The top cover of a driverless truck is a plastic shell with emergency stop buttons on it, which people hit hard. Four of these parts hold it up. Datum: the upper face of the steel sheet they stand on.
- Sheet: 4 thick, mild steel.
- Shell: 3 thick, its underside at 60. At each point it has a 10 mm hole with a steel sleeve of 8 mm outside, so that it can move 1 mm.
- The shell is held by an M6 screw from above, which reaches 7.3 below its underside. It is taken off for service.
- Load: a blow of 500 N close to one point.
- Up to 40 across is free; 1,600 a year.

The post carries the sleeve in the middle and the shell around it, so it has to be clearly wider than the 10 mm hole. A 25 mm round bar leaves a ring of 412 mm² under the plastic. Then 500 N presses with only 1.2 MPa, and a blow doesn't punch the shell over the post.

The length of 60 follows from the two neighbours. Plain S235 bar, sawn off, needs no other shaping, and welds straight onto the mild steel sheet.

The upper end has an M6 thread 12 deep, with the core hole 3 deeper for the tap. The screw uses 7.3 of it, so it never bottoms before the shell is tight. Being blind, the thread also keeps the weld at the foot out of it.

CAD program (FreeCAD, mm):

```python
"""Deck post."""

import FreeCAD as App
import Part
from FreeCAD import Vector

DECK_WALL = 3
DECK_TOP = 1344
PITCH = {3: 0.5, 4: 0.7, 5: 0.8, 6: 1, 8: 1.25, 10: 1.5, 12: 1.75, 16: 2, 22: 1.5}
WALL_TOP = 1277
TOP_T = 4


def blind_tap(shape, places, d, depth):
    """Threads from the places downward, with the core hole three pitches deeper."""
    down = Vector(0, 0, -1)
    for place in places:
        shape = shape.cut(Part.makeCylinder(d / 2, depth, place, down))
        shape = shape.cut(Part.makeCylinder((d - PITCH[d]) / 2, depth + 3 * PITCH[d], place, down))
    return shape


def round_bar(d, z0, z1, x=0, y=0):
    return Part.makeCylinder(d / 2, z1 - z0, Vector(x, y, z0))


DECK_POST_D, DECK_POST_L = 25, DECK_TOP - DECK_WALL - WALL_TOP - TOP_T


def make_deck_post():
    post = round_bar(DECK_POST_D, 0, DECK_POST_L)
    return blind_tap(post, [Vector(0, 0, DECK_POST_L)], 6, 12)


result = make_deck_post()
Part.show(result)
```
